This cover hides the left front corner of a wafer tool's hub stand, indoors, and carries only itself; twelve are needed a year. With the hub's axis at the floor as datum, ahead meaning toward the tool's front and left as seen by someone who faces that front, it lies on a leg's outer side 379.6 mm to the left, with an M5 thread 492 mm ahead and 150 mm up, and on a bracket 496.5 mm out on the face that looks 67.5° left of the front, with an M5 thread 331 mm up and 31 mm forward of that face's middle. It must stay under the hub's underside at 952 mm and inside a valve that begins 500 mm out on that face, and must let through a fork truck's blades into a tube 152.4 mm wide (190.8 to 267 mm up, centred 32 mm forward of the middle, running crosswise) and two 4 mm hoses with a cable at the middle, 680 mm up.

Two flat faces turned 22.5° from each other call for one sheet with one bend: DC01, 1.52 mm thick, cut by laser and powder coated. The bend runs the full 863 mm height and stiffens the upper part, which has no screws. The sheet weighs about 5 kg, so one M5 screw at the leg and one at the bracket hold it.

Its outer face lies 498 mm from the axis, 2 mm inside the valve, and its top edge stops 1 mm under the hub.

The fork tube meets the face at a slant of 22.5°, so its 152.4 mm width takes up 152.4 / cos 22.5° = 165 mm there. The window is 180 mm wide, which leaves 7.5 mm on each side, and 96 mm high. A 60 mm hole passes the valve's hoses and cable.

The part in build123d (millimetres):

```python
"""Hub skirt left. The origin is on the hub's axis, level with the skirt's lower edge, 88 above the floor; x looks to the tool's front, and -y to the left as seen by someone who faces that front."""

from itertools import pairwise
from math import acos, cos, pi, radians, sin, tan
from build123d import *

SHEET = 1.52
TUBE_L = 50.8
CLEAR = {4: 4.5, 5: 5.5, 6: 6.6, 8: 9, 10: 11}
HUB_Z = 952
SKIRT_FACE = 498
SKIRT_Z = 88
SKIRT_SEAM = 168
SKIRT_SCREW_Z = 331
SKIRT_SCREWS = (-49, -31)
SKIRT_LEG_SCREWS = [(492, 112), (492, 150)]
GATE_LINES_Z = 680
STAND_RAIL_Z = 140
FORK = (152.4, 76.2)
FORK_TOP = STAND_RAIL_Z + TUBE_L + FORK[1]
Z = Vector(0, 0, 1)
CUT = Mode.SUBTRACT


def turn(point, angle):
    c, s = cos(radians(angle)), sin(radians(angle))
    return point[0] * c - point[1] * s, point[0] * s + point[1] * c


def oblong(w, h, r=0, at=(0, 0)):
    return [(at[0] + i * w / 2, at[1] + j * h / 2, r) for i, j in ((-1, -1), (1, -1), (1, 1), (-1, 1))]


def shifted(points, du, dv):
    return [(p[0] + du, p[1] + dv, *p[2:]) for p in points]


def handed(points, side):
    """The outline itself (side 1), or its mirror image with the same sense of turning."""
    return [(p[0], side * p[1], *p[2:]) for p in points][::side]


def inset(points, by, closed=True):
    """The polyline that runs parallel on the left."""
    p = [Vector(q[0], q[1]) for q in points]
    lefts = [Z.cross((b - a).normalized()) for a, b in pairwise(p + p[:1] if closed else p)]
    pairs = pairwise(lefts[-1:] + lefts if closed else lefts[:1] + lefts + lefts[-1:])
    return [tuple(q + (a + b) * (by / (1 + a.dot(b))))[:2] for q, (a, b) in zip(p, pairs)]


def bent_path(points, radii, closed=False):
    """Straights and tangent arcs through corner points; a negative radius is a chamfer of that size."""
    corners = []
    for k, (p, r) in enumerate(zip(points, radii)):
        if not r:
            corners.append((p, None, p))
            continue
        a, b = (points[k - 1] - p).normalized(), (points[(k + 1) % len(points)] - p).normalized()
        half = acos(a.dot(b)) / 2
        if r < 0:
            corners += [(q, None, q) for q in (p - a * r, p - b * r)]
        else:
            corners.append((p + a * (r / tan(half)), p + (a + b).normalized() * (r / sin(half) - r), p + b * (r / tan(half))))
    edges = []
    for this, following in pairwise(corners + corners[:1] if closed else corners):
        if this[1] is not None:
            edges.append(Edge.make_three_point_arc(*this))
        if (following[0] - this[2]).length > 1e-6:
            edges.append(Edge.make_line(this[2], following[0]))
    return Wire(edges)


def outline(points):
    """A closed wire through (u, v) or (u, v, corner radius)."""
    return bent_path([Vector(p[0], p[1]) for p in points], [p[2] if len(p) > 2 else 0 for p in points], closed=True)


def across(axis, at, frame):
    plane = {"x": Plane.YZ.offset(at), "y": Plane.XZ.offset(-at), "z": Plane.XY.offset(at)}[axis]
    plane = Plane(frame * plane.location)
    return plane, -plane.z_dir if axis == "y" else plane.z_dir


def prism(points, start, end, axis="z", mode=Mode.ADD, frame=Location()):
    plane, way = across(axis, start, frame)
    with BuildSketch(plane) as sketch:
        add(Face(outline(points)))
    extrude(sketch.sketch, end - start, dir=way, mode=mode)


def rod(d, start, end, at=((0, 0),), axis="z", mode=Mode.ADD, frame=Location()):
    plane, way = across(axis, start, frame)
    with BuildSketch(plane) as sketch:
        with Locations(*at):
            Circle(d / 2)
    extrude(sketch.sketch, end - start, dir=way, mode=mode)


def drill(d, start, end, at=((0, 0),), axis="z", frame=Location()):
    rod(d, start, end, at, axis, CUT, frame)


def folded(points, start, end, axis="z", t=SHEET, frame=Location()):
    """A strip of sheet on the left of a polyline, bent at an inside radius of one thickness."""
    p = [Vector(*q) for q in points]
    left = [(b - a).cross(c - b).Z > 0 for a, b, c in zip(p, p[1:], p[2:])]
    near = [(*q, r) for q, r in zip(points, [0, *(2 * t if k else t for k in left), 0])]
    far = [(*q, r) for q, r in zip(inset(points, t, closed=False), [0, *(t if k else 2 * t for k in left), 0])]
    prism(near + far[::-1], start, end, axis, frame=frame)


def skirt_line(start):
    """From the front edge, at x = start, round the bend to the rear edge."""
    corner = turn((SKIRT_FACE / cos(pi / 8), 0), 45)
    return [(start, corner[1]), corner, turn((SKIRT_FACE, SKIRT_SEAM - 0.5), 67.5)]


def front_skirt(side):
    """The right one has two screws at each end, the left one has one."""
    face = Rot(Z=side * 67.5)
    folded(handed(skirt_line(528), side), 0, HUB_Z - 1 - SKIRT_Z)
    drill(CLEAR[5], 490, 500, [(side * y, SKIRT_SCREW_Z - SKIRT_Z) for y in SKIRT_SCREWS[side < 0:]], "x", face)
    drill(CLEAR[5], side * 370, side * 390, shifted(SKIRT_LEG_SCREWS[side < 0:], 0, -SKIRT_Z), "y")
    prism(oblong(180, 96, 8, (side * -32, FORK_TOP - 42 - SKIRT_Z)), 490, 500, "x", CUT, face)
    if side < 0:
        drill(60, 490, 500, [(0, GATE_LINES_Z - SKIRT_Z)], "x", face)  # for the hoses and cable of the valve outside it


with BuildPart() as part:
    front_skirt(-1)

result = part.part
```
